This is the upper half of a tracked toy car's body; 150,000 a year. Datum: floor, midway between axles; x forward, z up, mm.

- Lower shell: rim at z 47 behind x −20, z 33 ahead of x 0; half width 34.5. Tabs on its front edge, at y ±19.3 to ±25.5, rise to z 38.3. Cups 5.7 wide with 3 mm holes at (60, ±12, 44), (8, ±26.5, 50), (−82.5, ±25, 45).
- Canopy: foot z 70.6; 3.8 mm pegs at (−50, ±16.5), (9, ±11); boss at (−18, 0). Lamp flange 3.8, x −33.55.
- Nose panel: underside radius 76.7 about x 28, z −7.6; 3 mm peg at x 52; 4.4 mm boss down to z 52 at x 69.
- Front rod: 3 mm, x 51, z 29.25, in open saddles at y ±26; lifts with 18 N a side. Its 7.6 mm sleeves cross the walls; each has an 11 mm collar inside, at y ±30.6 to ±32.4.
- Bumper hooks: x 66 to 69, y ±20 to ±28, z 39 to 44; 20 N forward each.
- Exhaust liners: 15 x 20, at y ±15.4, z 47.
- Canopy load 110 N. Tracks begin at y ±37.

The shell is a large shaped cover with many fixings on its inside, so I mould it in ABS with a 1.5 mm wall. It parts along the stepped rim. The sides lean in by 0.75° so that it leaves the tool.

Six bosses, 5.4 mm at the tip, drop into the lower shell's cups and locate the halves. Their 2.05 mm pilots take tapping screws from below, which leaves no screw heads on top. Ribs tie the middle pair to the side walls.

The front rod would lift out of its saddles under load. A rib on each side therefore ends 0.05 mm above it, and arches of 8.2 mm clear the sleeves. Slots in the fenders let the bumper's struts in, and a catch rib beside each slot holds the hook.

The canopy's peg sockets have collars under the deck, because 1.5 mm alone guides a peg poorly. The shoulders are rounded by 1.5 mm, for small hands.

CAD program (build123d, mm):

```python
"""Upper shell."""

from functools import cache
from math import copysign, hypot, radians, sqrt, tan
from build123d import *

WALL = 1.5
RIB = 1.0  # at its tip
DRAFT = 0.75
RIB_DRAFT, CORE_DRAFT = 0.5, 0.6
BLEND = 0.8
SIDES = (-1, 1)  # right, left
SHELL_BOSS, SHELL_PILOT, SHELL_HOLE = 5.4, 2.05, 3.0
SMALL_BOSS = 4.4
SMALL_HOLE = 2.5
AXLE_X = 51
BAND = 1.8
TREAD = 2.7
WHEEL_R = 24.75  # of a wheel, to the inside of its track
AXLE_Z = WHEEL_R + BAND + TREAD
ROD_D = 3
SLEEVE_D = 7.6
COLLAR_D = 11
SLEEVE_PLAY = 0.6  # where it passes the shells
BODY_Y = 34.5  # half width at the rear seam
REAR_SEAM_Z, FRONT_SEAM_Z, SEAM_STEP_X = 47, 33, (-20, 0)
NOSE_X = 75.6
CHIN = [(76.1, FRONT_SEAM_Z), (76.5, 38.5), (86.4, 49)]
HULL_ROWS = [  # x; y and z of the ridge; y and z of the flank's foot; the flank's crown
    (-80, 20.5, 70.0, 36, 59.0, 0.2), (-65, 22.0, 70.9, 36, 63.7, 0.2), (-50, 23.5, 71.3, 36, 67.3, 0.2), (-35, 24.5, 71.6, 36, 69.9, 0.2),
    (-20, 25.0, 71.7, 36, 70.6, 0.2), (-5, 24.0, 71.7, 36, 70.0, 0.2), (10, 21.0, 71.7, 36, 66.7, 0.5), (25, 18.0, 71.7, 36, 60.8, 0.9),
    (40, 16.5, 70.6, 35, 56.0, 1.1), (55, 15.0, 66.9, 30.5, 52.3, 1.1), (70, 13.6, 59.9, 22, 48.5, 0.8), (85, 11.6, 48.9, 13.6, 47.6, 0.1)]
FENDER = [(10, 20), (75.7, 20), (75.2, 52.4, 22), (10, 55.5)]
WING_END = [(-77.9, 20), (90, 20), (90, 80), (-73, 80), (-77.4, 61)]
TAIL_X, TAIL_Y = (-74, -93), (32.2, 27.8)  # half widths at the seam
TAIL_SHOULDER_Z, TAIL_TOP_Z, TAIL_TOP_IN = 51.3, 64, 10
TAIL_END = [(-91.9, 51.5), (-92.1, 40)]
TAIL_SIDE = [(-56, 40), (-56, 68.4), (-83.65, 62.5), *TAIL_END]
DECK_Y = 19
DECK_SIDE = [(-56, 40), (-56, 67.8), (-80.8, 66.3), *TAIL_END]
DECK_RIB_SIDE = [(-56, 49), (-56, 70), (-81.4, 68.4, 2), (-90.7, 55), (-90.9, 49)]
DECK_START_X, DECK_RIBS, DECK_RIB_PITCH, DECK_RIB_WIDTH = -60, 4, 8.7, 5.4
NOZZLE_Y, NOZZLE_SIZE, NOZZLE_X = 15.4, (9.2, 11.8), (-96.8, -80)
PANEL_LINE, PANEL_LINE_X = (0.8, 0.4), -17.3  # width and depth of the engraved lines
VENTS, VENT_X, VENT_SIZE = [(27.3, 72.1), (31.4, 71.7)], -25.2, (12, 2.6)  # y, top
KEEL_SIDE = [(-70, 55), (-92.2, 55), (-92, 46), (-81, 33), (-70, 21)]
WELLS = [(x, side * y, z) for x, y, z in ((60, 12, 44), (8, 26.5, 50), (-82.5, 25, 45)) for side in SIDES]  # where the shells' bosses meet
WELL_PILOTS = [deep for deep in (15, 17.5, 9.5) for side in SIDES]
HOLD_DOWN_Y = (20, 24.6)
PANEL_CENTRE, PANEL_R, PANEL_THICK = (28, -7.6), 78, 1.3
PANEL_X, PANEL_Y = (21, 82.6), (16.4, 10.3)
PANEL_PEG_X, PEG_D, PANEL_SCREW_X, PANEL_BOSS_Z = 52, 3, 69, 52
SEAT_Z = 70.6
SEAT_PLAN = [(-58.8, 23.1), (-1, 22.8), (6, 21.4), (13, 18.6), (20, 15), (24, 13.1), (30.4, 13.1)]
LOUVRE_X = (-42, -15.5)
LOUVRE_PITCH = 4.3
CANOPY_PEGS = [(x, side * y) for x, y in ((-50, 16.5), (9, 11)) for side in SIDES]
CANOPY_PEG_D = 3.8
CANOPY_SCREW_X = -18
LED_X, LED_FLANGE = LOUVRE_X[1] - 3 - 3.5 * LOUVRE_PITCH, 3.8  # between two bars of the louvre
BUMPER_X, BUMPER_Z = 97, (23.4, 27.8)
STRUT_Y = (19.6, 25.2)
UPPER_ARC = [(71.9, 43.8), (86, 38.6), (BUMPER_X - 0.6, BUMPER_Z[1] - 0.4)]
UPPER_ARC_IN = [(74.6, 38.8), (84, 34.6), (92.2, 26.2)]
HOOK_X = (65.8, 69.2)
HOOK_Y = 28.3
HOOK_PLAY = 0.4


def lean(height, draft=DRAFT):
    return height * tan(radians(draft))


def both_sides(half):
    """An outline that is symmetric about its first axis, from the half of it that lies above."""
    return [(u, -v, *r) for u, v, *r in half] + half[::-1]


def oblong(u0, u1, v0, v1, *radius):
    return [(u0, v0, *radius), (u1, v0, *radius), (u1, v1, *radius), (u0, v1, *radius)]


def outline(points, inset=0):
    """A sketch through points (u, v) or (u, v, corner radius), set in by inset."""
    at = [Vector(p[:2]) for p in points]
    hand = copysign(1, sum(a.cross(b).Z for a, b in zip(at, at[1:] + at[:1])))
    inward = [Vector(0, 0, hand).cross(b - a).normalized() for a, b in zip(at, at[1:] + at[:1])]
    at = [p + (a + b) * (inset / (1 + a.dot(b))) for p, a, b in zip(at, inward[-1:] + inward, inward)]
    with BuildSketch() as sketch:
        Polygon(*at, align=None)
        for corner, point in zip(at, points):
            if len(point) > 2:
                fillet(sketch.vertices().sort_by_distance(corner)[0], point[2] - inset)
    return sketch.sketch


def across(sketch, y0, y1):
    """A side view (x, z) drawn from y0 to y1."""
    return Solid.extrude((Plane.XZ.offset(-y0) * sketch).face(), (0, y1 - y0, 0))


def along(sketch, x0, x1):
    """An end view (y, z) drawn from x0 to x1."""
    return Solid.extrude((Plane.YZ.offset(x0) * sketch).face(), (x1 - x0, 0, 0))


def tower(points, root, tip, inset=0, draft=DRAFT):
    """A plan that has its size at the height root and narrows toward tip."""
    block = Solid.extrude((Pos(0, 0, root) * outline(points, inset)).face(), (0, 0, tip - root))
    sides = block.faces().filter_by(Axis.Z, reverse=True)
    return block.draft(sides, Plane((0, 0, root), z_dir=(0, 0, tip - root)), draft) if draft else block


def post(x, y, d, tip, root, draft=RIB_DRAFT):
    """A boss or a core pin: d across at its tip, wider toward its root."""
    plane = Plane((x, y, tip), z_dir=(0, 0, root - tip))
    return Solid.make_cone(d / 2, d / 2 + lean(abs(root - tip), draft), abs(root - tip), plane)


def pin(x, y, d, z0, z1):
    return Solid.make_cylinder(d / 2, abs(z1 - z0), Plane((x, y, min(z0, z1))))


def pilot(x, y, d, bottom, mouth):
    """A cored hole that is d across at half its depth."""
    return post(x, y, d - lean(abs(mouth - bottom), CORE_DRAFT), bottom, mouth, CORE_DRAFT)


def rib(a, b, tip, root, thick=RIB):
    """A rib from a to b in plan, thick at its tip and wider toward its root."""
    a, b = Vector(a), Vector(b)
    side = Vector(0, 0, 1).cross(b - a).normalized() * (thick / 2)
    return tower([tuple(p)[:2] for p in (a - side, b - side, b + side, a + side)], tip, root, draft=-RIB_DRAFT)


def below_seam():
    """All that lies under the upper shell's rim."""
    seam = [(-130, REAR_SEAM_Z), (SEAM_STEP_X[0], REAR_SEAM_Z), (SEAM_STEP_X[1], FRONT_SEAM_Z), *CHIN]
    return across(outline([*seam, (130, CHIN[-1][1]), (130, -30), (-130, -30)]), -80, 80)


def side_walls(way, inset):
    """The room between the side walls, which lean in from the rear seam upward (way 1) or downward (-1)."""
    half = [(BODY_Y - way * lean(z - REAR_SEAM_Z), z) for z in (0, 90)]
    return along(outline(half + [(-y, z) for y, z in half[::-1]], inset), -110, 110)


def hull(inset):
    """Deck, shoulders and nose, lofted through their rows."""
    wires = []
    for k, (x, ridge_y, ridge_z, foot_y, foot_z, crown) in enumerate(HULL_ROWS):
        before, after = HULL_ROWS[max(k - 1, 0)], HULL_ROWS[min(k + 1, len(HULL_ROWS) - 1)]
        drop = inset * hypot(1, (after[2] - before[2]) / (after[0] - before[0]))
        slope = (ridge_z - foot_z) / (foot_y - ridge_y)
        ridge = Vector(x, ridge_y - 0.45 * inset, ridge_z - drop)
        foot = Vector(x, foot_y - 1.1 * inset, foot_z - drop + 0.65 * inset * slope)
        middle = (ridge + foot) / 2 + Vector(0, slope, 1).normalized() * crown
        hem = Vector(x, foot.Y + lean(foot.Z - 25, 1), 25)
        left = [ridge, middle, foot, hem]
        right = [Vector(p.X, -p.Y, p.Z) for p in left]
        wires.append(Wire([Edge.make_line(right[0], ridge), Edge.make_three_point_arc(*left[:3]), Edge.make_line(foot, hem),
                           Edge.make_line(hem, right[3]), Edge.make_line(right[3], right[2]), Edge.make_three_point_arc(*right[2::-1])]))
    return Solid.make_loft(wires)


def tail_block(way, inset):
    """The tapered block between the body and the nozzles, above (way 1) or below (-1) the seam."""
    wires = []
    for x, y in zip(TAIL_X, TAIL_Y):
        if way > 0:
            half = [(y + lean(7, 2), REAR_SEAM_Z - 7), (y - lean(TAIL_SHOULDER_Z - REAR_SEAM_Z, 2), TAIL_SHOULDER_Z), (y - TAIL_TOP_IN, TAIL_TOP_Z + WALL)]
        else:
            half = [(y - lean(30, 2), REAR_SEAM_Z - 30), (y + lean(10, 2), REAR_SEAM_Z + 10)]
        wires.append((Plane.YZ.offset(x) * outline(half + [(-v, z) for v, z in half[::-1]], inset)).wire())
    with BuildPart() as block:
        add(Solid.make_loft(wires, ruled=True))
        add(across(outline(TAIL_SIDE if way > 0 else KEEL_SIDE, inset), -40, 40), mode=Mode.INTERSECT)
        if not inset:
            fillet([e for e in block.edges() if e.center().X < TAIL_X[0] - 1 and abs(e.center().Y) > 1 and way * (e.center().Z - REAR_SEAM_Z) > -5], BLEND)
    return block.part


def nozzles(way, inset):
    """The two oval exhausts; their mouths lean in from the seam."""
    with BuildPart() as tubes:
        with BuildSketch(Plane.YZ.offset(NOZZLE_X[1])):
            with Locations(*[(side * NOZZLE_Y, REAR_SEAM_Z) for side in SIDES]):
                Ellipse(NOZZLE_SIZE[1] - inset, NOZZLE_SIZE[0] - inset, rotation=-90 * way)
        extrude(amount=NOZZLE_X[0] - NOZZLE_X[1] - 3)
        if inset < WALL:
            split(bisect_by=Plane((NOZZLE_X[0], 0, REAR_SEAM_Z), z_dir=(1, 0, -way * lean(1, 3))))
        if not inset:
            fillet([e for f in tubes.faces().filter_by(GeomType.PLANE).sort_by(Axis.X)[:2] for e in f.edges()], 1)
    return tubes.part


def panel_arc(radius):
    """A drum about the nose panel's centre of curvature."""
    return Solid.make_cylinder(radius, 60, Plane((PANEL_CENTRE[0], -30, PANEL_CENTRE[1]), x_dir=(0, 0, -1), z_dir=(0, 1, 0)))


def panel_plan(run_out=0):
    slope = (PANEL_Y[1] - PANEL_Y[0]) / (PANEL_X[1] - PANEL_X[0])
    return both_sides([(PANEL_X[0], PANEL_Y[0]), (PANEL_X[1] + run_out, PANEL_Y[1] + slope * run_out)])


@cache
def upper_skin(inset=0):
    """The upper shell as a solid, set in by inset."""
    with BuildPart() as panel_seat:
        add(tower(panel_plan(6), 40, 76, -inset - 0.1, -DRAFT))
        add(panel_arc(PANEL_R - PANEL_THICK - inset), mode=Mode.SUBTRACT)
    with BuildPart() as deck_notch:
        add(tower(oblong(-95, DECK_START_X, -DECK_Y, DECK_Y), 60, 76, -inset, -3))
        add(across(outline(TAIL_SIDE, inset), -30, 30), mode=Mode.SUBTRACT)
    deck_rib_y = [(k - (DECK_RIBS - 1) / 2) * DECK_RIB_PITCH for k in range(DECK_RIBS)]
    with BuildPart() as deck:
        with BuildPart():
            for y in deck_rib_y:
                half = DECK_RIB_WIDTH / 2 + lean(20, 2.5)
                add(tower(oblong(-95, -50, y - half, y + half), 48, 72, inset, 2.5))
            add(across(outline(DECK_RIB_SIDE, inset), -30, 30), mode=Mode.INTERSECT)
            if not inset:
                fillet([e for e in edges() if -85 < e.center().X < -60 and e.center().Z > 60], BLEND)
        add(across(outline(DECK_SIDE, inset), deck_rib_y[0], deck_rib_y[-1]))
    with BuildPart() as fender:
        add(across(outline(FENDER, inset), -38, 38))
        add(side_walls(1, inset), mode=Mode.INTERSECT)
        if not inset:
            fillet([e for e in fender.edges() if e.center().X > 20 and e.center().Z > 22 and abs(e.center().Y) > 1], WALL)
    with BuildPart() as skin:
        add(hull(inset))
        add(side_walls(1, inset), mode=Mode.INTERSECT)
        add(across(outline(WING_END, inset), -40, 40), mode=Mode.INTERSECT)
        if not inset:
            # the shoulders, and the wings' ends
            fillet([e for e in skin.edges() if e.center().X < 0 and e.center().Z > FRONT_SEAM_Z and abs(e.center().Y) > DECK_Y + 7], WALL)
        add(fender.part)
        add([panel_seat.part, deck_notch.part], mode=Mode.SUBTRACT)
        add([deck.part, tail_block(1, inset), nozzles(1, inset)])
        add(tower(both_sides(SEAT_PLAN), SEAT_Z - inset, 76, -inset, -3), mode=Mode.SUBTRACT)
    return skin.part


def strut_slots():
    """Where the bumper's upper struts pass the fenders; the lower shell's tabs close them from below."""
    plans = [oblong(HOOK_X[1] - 1, NOSE_X + 4, side * (STRUT_Y[0] - 0.3), side * (STRUT_Y[1] + 0.3)) for side in SIDES]
    return [tower(plan, UPPER_ARC[0][1] + HOOK_PLAY, FRONT_SEAM_Z - 1, draft=-3) for plan in plans]


def sleeve_arches():
    """The rim's room over the idlers' sleeves."""
    return [Solid.make_cylinder((SLEEVE_D + SLEEVE_PLAY) / 2, 30, Plane((AXLE_X, side * (BODY_Y - 2.4), AXLE_Z), x_dir=(0, 0, -1), z_dir=(0, side, 0))) for side in SIDES]


def panel_z(x):
    return PANEL_CENTRE[1] + sqrt(PANEL_R ** 2 - (x - PANEL_CENTRE[0]) ** 2)


line, deep = PANEL_LINE
deck_z = SEAT_Z - WALL
with BuildPart() as inside:
    # screw bosses; the middle ones are tied to the wall
    features = [post(x, y, SHELL_BOSS, z, 75) for x, y, z in WELLS]
    features += [rib((x, y), (x, copysign(BODY_Y, y)), z + 6, 75) for x, y, z in WELLS if abs(x) < AXLE_X]
    # nose wall
    features.append(rib((NOSE_X - 0.6, -22), (NOSE_X - 0.6, 22), FRONT_SEAM_Z, 62, WALL))
    # hold-downs of the front rod
    features += [rib((AXLE_X, side * HOLD_DOWN_Y[0] * 1.1), (AXLE_X, side * BODY_Y), AXLE_Z + COLLAR_D / 2 + 1, 70) for side in SIDES]
    features += [rib((AXLE_X, side * HOLD_DOWN_Y[0]), (AXLE_X, side * HOLD_DOWN_Y[1]), AXLE_Z + ROD_D / 2 + 0.05, 70, 1.4) for side in SIDES]
    # the bumper's hooks lie between these ribs
    hook_z, hook_y = UPPER_ARC_IN[0][1], (STRUT_Y[1] + HOOK_Y) / 2
    features += [rib((AXLE_X, side * HOLD_DOWN_Y[1]), (HOOK_X[0] - HOOK_PLAY, side * HOLD_DOWN_Y[1]), hook_z, 70) for side in SIDES]
    catch = outline([(HOOK_X[1] - 0.05, 50), (HOOK_X[1], hook_z + 1), (HOOK_X[1] + 1, hook_z - 2), (NOSE_X + 1, hook_z - 2), (NOSE_X + 1, 50)])  # with a lead-in
    features += [rib((HOOK_X[0], side * hook_y), (NOSE_X, side * hook_y), hook_z - 3, 50, 2.2) & across(catch, -30, 30) for side in SIDES]
    # sockets of the canopy's pegs, and of the nose panel's peg and boss
    features += [post(x, y, CANOPY_PEG_D + 2.6, deck_z - 2.5, SEAT_Z) for x, y in CANOPY_PEGS]
    features += [post(PANEL_PEG_X, 0, PEG_D + 2.4, panel_z(PANEL_PEG_X) - 6, SEAT_Z), post(PANEL_SCREW_X, 0, SMALL_BOSS + 2.8, PANEL_BOSS_Z - WALL, SEAT_Z)]
    add(features)
    add(upper_skin(WALL / 2), mode=Mode.INTERSECT)
with BuildPart() as panel_line:
    _, ridge_y, ridge_z, _, foot_z, _ = min(HULL_ROWS, key=lambda row: abs(row[0] - PANEL_LINE_X))
    core = [(BODY_Y + lean(17), REAR_SEAM_Z - 17), (BODY_Y - lean(24), foot_z + 0.2, WALL), (ridge_y, ridge_z + 0.1)]
    add(along(outline(oblong(-40, 40, 35, 75)), PANEL_LINE_X - line / 2, PANEL_LINE_X + line / 2))
    add(along(outline(core + [(-y, *rest) for y, *rest in core[::-1]], deep), -30, 0), mode=Mode.SUBTRACT)
half_x, half_y = VENT_SIZE[0] / 2, VENT_SIZE[1] / 2
pads = [tower(oblong(VENT_X - half_x, VENT_X + half_x, side * y - half_y, side * y + half_y, 1.1), top - 1.6, top, draft=8) for y, top in VENTS for side in SIDES]
with BuildPart() as shell:
    add(upper_skin())
    add(pads + [post(LED_X, 0, LED_FLANGE + 2.4, SEAT_Z + 0.9, SEAT_Z - 0.5)])
    add([upper_skin(WALL), panel_line.part, below_seam()], mode=Mode.SUBTRACT)
    add(inside.part)
    holes = [pilot(x, y, SHELL_PILOT, z + deep, z - 1) for (x, y, z), deep in zip(WELLS, WELL_PILOTS)]
    holes += [pilot(x, y, CANOPY_PEG_D + 0.45, deck_z - 3, SEAT_Z + 1) for x, y in CANOPY_PEGS]
    holes += [pin(PANEL_PEG_X, 0, PEG_D + 0.2, 45, 75), post(PANEL_SCREW_X, 0, SMALL_BOSS + 0.4, PANEL_BOSS_Z, 65, 1), pin(PANEL_SCREW_X, 0, SMALL_HOLE, 45, 65)]
    holes += [pin(CANOPY_SCREW_X, 0, SHELL_HOLE, 60, 75), pin(LED_X, 0, LED_FLANGE + 0.2, SEAT_Z, 75)]
    add(holes + strut_slots() + sleeve_arches() + [tower(oblong(LED_X - 0.6, LED_X + 0.6, -1.7, 1.7), deck_z - 1, SEAT_Z + 0.5, draft=0)], mode=Mode.SUBTRACT)

result = shell.part
```
